- One of a pair that carries the idler over which a lift chain's tail turns down into a column.
- Stands on a 15 mm steel drive plate at the top of the column.
- Idler axis: level, 55 mm above the plate, on a 16 mm bolt with a head 24 mm across flats. The pair's inner faces are 34 mm apart.
- Idler sprocket: 95 mm over its teeth.
- The chain drops through a 40 mm hole in the plate. The hole's centre lies midway between the pair, 43 mm behind the idler's axis, and must stay clear.
- Chain pull: up to 0.6 kN, arriving 23 degrees below level and leaving straight down.
- The bolt must run square to the chain.
- 80 a year.

The load is small. The chain's level pull of 0.55 kN, shared by two cheeks at 55 mm height, gives 15 N m each. On a section 10 x 60 mm that is under 3 MPa. What matters is that the idler's axis stays square, so that the chain doesn't climb its teeth.

Each cheek is therefore 10 mm S235 plate, laser-cut and welded to the drive plate along a 60 mm foot. A wider foot would soon cover the chain's hole: at 30 mm from the axis the inner corner passes it by 1.5 mm. That leaves no room for a bead, so the cheeks are welded along their outer faces only.

The bolt holes are 16.5 mm. Both cheeks are drilled in line after welding, which takes out the weld's pull. The plate rises 24 mm above the axis, which leaves nearly 16 mm of steel over the hole and a full seat for the bolt's head. The upper corners are rounded to 20 mm.

CAD program (CadQuery, mm):

```python
"""Idler cheek, as finished. The origin lies on the idler's axis, in one face of the cheek; x runs along the chain and y up, and the foot meets the drive plate at y = -55.
The hole is drilled after welding: the blank is cut without it."""

import cadquery as cq

IDLER_UP = 55
IDLER_BORE = 16
IDLER_CHEEK_W = 60
IDLER_CHEEK_T = 10


def make_idler_cheek():
    cheek = (
        cq.Workplane("XY")
        .box(IDLER_CHEEK_W, IDLER_UP + 24, IDLER_CHEEK_T, centered=(True, False, False))
        .translate((0, -IDLER_UP, 0))
        .edges("|Z and >Y")
        .fillet(20)
    )
    hole = cq.Workplane("XY").circle((IDLER_BORE + 0.5) / 2).extrude(IDLER_CHEEK_T)
    return cheek.cut(hole)


result = make_idler_cheek()
```
